The last joint of a welding robot sits right above the arc, and its bearing needs shielding. Zero is the end face of the wrist's aluminium barrel, 98 mm across; plus is toward the tool.

The reducer's flange lies on that face: 84 mm across, 7 mm thick, with twelve 3.4 mm holes on a 74 mm circle over M3 threads in the barrel. The reducer is clamped through your part. Its body is 64 mm across up to 17 mm. The turning tool flange is 62 mm across from 18 mm and 80 mm from 24 mm on; its rim has half of a 5 mm zero notch, 39 mm from the axis and, at zero, midway between two of the twelve holes.

Peak torque is 33 N m. Aluminium threads limit M3 to 1.2 N m. Spatter lands here all day. Annual quantity: 300.

The ring has to shield and clamp at once. It is turned from C45 and blackened; steel takes spatter and small screw heads better than aluminium.

It is 96 mm across, just inside the barrel, and reaches to 23 mm. That leaves 1 mm under the tool flange's rim and 1.2 mm round its neck, so spatter must turn a corner to reach the bearing.

Inside, a shoulder bears on the reducer's flange. The skirt round the flange stops 0.3 mm short of the barrel, so the screws press on the reducer and not on the skirt.

Twelve counterbores, 7 mm deep, sink the heads out of the tool flange's way and leave 9 mm under them. At 1.2 N m each M3 pulls about 2 kN; friction at 0.15 then holds some 130 N m, four times the peak. A notch 2 mm deep in the end face completes the zero mark.

The part in CadQuery (millimetres):

```python
"""Guard ring."""

import cadquery as cq

# Hollow strain-wave unit with a crossed roller bearing: a face of its fixed part lies on z = 0, the output looks up.
WAVE_17_FLANGE, WAVE_17_FLANGE_T = 84, 7
WAVE_17_CIRCLE = 74
WAVE_17_BODY = 64
NOTCH_W = 5
NOTCH_L = 15
NOTCH_DEPTH = 2
GUARD_D, GUARD_L, GUARD_SEAT = 96, 23, 16
J6_ZERO_R = 39
SCREW_COUNT, SCREW_START = 12, 15
SCREW_CLEARANCE, SCREW_COUNTERBORE = 3.4, 6  # M3


def chamfered(profile):
    """A profile whose corners (radius, z, chamfer) are broken."""
    points = []
    for a, b, c in zip(profile[-1:] + profile[:-1], profile, profile[1:] + profile[:1]):
        at = cq.Vector(b[:2])
        points += [(at + (cq.Vector(q[:2]) - at).normalized() * b[2]).toTuple()[:2] for q in (a, c)] if len(b) > 2 else [b]
    return points


GUARD_PROFILE = chamfered([
    (WAVE_17_FLANGE / 2 + 0.1, 0.3, 0.5),
    (GUARD_D / 2, 0.3, 0.5),
    (GUARD_D / 2, GUARD_L, 2),
    (WAVE_17_BODY / 2 + 0.2, GUARD_L, 0.5),
    (WAVE_17_BODY / 2 + 0.2, WAVE_17_FLANGE_T, 0.5),
    (WAVE_17_FLANGE / 2 + 0.1, WAVE_17_FLANGE_T),
])

ring = (
    cq.Workplane("XZ")
    .polyline(GUARD_PROFILE)
    .close()
    .revolve(360, (0, 0, 0), (0, 1, 0))
)

# Counterbored holes for the case screws
ring = (
    ring.faces(">Z")
    .workplane(origin=(0, 0, 0))
    .polarArray(WAVE_17_CIRCLE / 2, SCREW_START, 360, SCREW_COUNT)
    .cboreHole(SCREW_CLEARANCE, SCREW_COUNTERBORE, GUARD_L - GUARD_SEAT)
)

# Zero notch, open toward the rim
notch = (
    cq.Workplane("XY", origin=(J6_ZERO_R + NOTCH_L / 2, 0, GUARD_L - NOTCH_DEPTH))
    .slot2D(NOTCH_L + NOTCH_W, NOTCH_W)
    .extrude(NOTCH_DEPTH + 1)
)

result = ring.cut(notch)
```
